Please design the cover for the left elbow bearing of a robot arm. The shaft passes through it and carries a rocking lever outside.

Measured from the ear's outer face, inward negative:
- Bearing seat: 139.96 mm bore. The bearing's outer ring, 140 across, has its back at −8, with a 0.5 mm setting shim on it.
- Six M6 threads, 14 deep, on a 157 mm circle. The ear's face is 187 across.
- Shaft: 90 mm, ground, rocking with the forearm.
- The lever's hub begins at +13 and moves against the ear.

The cover must hold the outer ring against a thrust of up to 20 kN. It also carries a 90 × 110 × 8 shaft seal that keeps dust out and lets spent grease go. Fitters take it off to reset the bearing. Quantity: 500 a year.

The cover has two jobs on one axis, holding the bearing and seating a seal, so it is turned from C45 and blackened.

A spigot of 139.88 mm slides into the seat and reaches 7.5 mm in, where it presses the shim on the bearing's outer ring. Its 124 mm bore keeps it off the rollers and the inner ring.

The flange is 174 across and 10 thick. Its outer side has a 110 mm seat, 8 deep, for the seal. A 2 mm lip with a 98 mm hole backs the seal and clears the shaft by 4 mm all round.

Only 3 mm remain between the flange and the moving hub, so the six M6 heads sink 6 mm and lie flush. That leaves 4 mm under each head. At 20 kN a screw carries 3.3 kN, which M6 takes easily.

CAD program (FreeCAD, mm):

```python
"""Elbow ring."""

import math
import FreeCAD as App
import Part
from FreeCAD import Vector

CLEAR = {3: 3.4, 4: 4.5, 5: 5.5, 6: 6.6, 8: 9, 10: 11, 12: 13.5, 16: 17.5, 20: 22}
BIG_SLIP = 0.12  # taken off the large pilots
SHIM = 0.5  # picked on assembly, from 0.3 to 0.8, to set a pair of bearings
ELBOW_BEARING = dict(bore=90, d=140, width=32)
LEVER_SEAL = dict(bore=90, d=110, width=8)


def polar(r, angle, about=(0, 0)):
    return about[0] + r * math.cos(math.radians(angle)), about[1] + r * math.sin(math.radians(angle))


def ring(d, count, start=0):
    return [polar(d / 2, start + 360 * k / count) for k in range(count)]


def turned(profile):
    """A profile (radius, z) revolved about z."""
    points = [Vector(r, 0, z) for r, z in profile]
    face = Part.Face(Part.makePolygon(points + points[:1]))
    return face.revolve(Vector(0, 0, 0), Vector(0, 0, 1), 360)


CAP_T = 10
ELBOW_SPIGOT = 8

start = SHIM - ELBOW_SPIGOT
chamfer = 0.8
pilot = (ELBOW_BEARING["d"] - BIG_SLIP) / 2
rim = 174 / 2
recess = 124 / 2
bore = 98 / 2
seat = LEVER_SEAL["d"] / 2
seat_z = CAP_T - LEVER_SEAL["width"]

outside = [
    (pilot - chamfer, start),
    (pilot, start + chamfer),
    (pilot, 0),
    (rim - chamfer, 0),
    (rim, chamfer),
    (rim, CAP_T - chamfer),
    (rim - chamfer, CAP_T),
]
inside = [
    (recess + chamfer, start),
    (recess, start + chamfer),
    (recess, 0),
    (bore + chamfer, 0),
    (bore, chamfer),
    (bore, seat_z - chamfer),
    (bore + chamfer, seat_z),
    (seat, seat_z),
    (seat, CAP_T - chamfer),
    (seat + chamfer, CAP_T),
]
piece = turned(outside + inside[::-1])

# counterbored screw holes
sunk_d, sunk_depth = 11, 6
cutters = []
for x, y in ring(157, 6):
    hole = Part.makeCylinder(CLEAR[6] / 2, CAP_T + 2, Vector(x, y, -1))
    counterbore = Part.makeCylinder(sunk_d / 2, sunk_depth + 1, Vector(x, y, CAP_T - sunk_depth))
    cutters.append(hole.fuse(counterbore))

result = piece.cut(cutters)
Part.show(result)
```
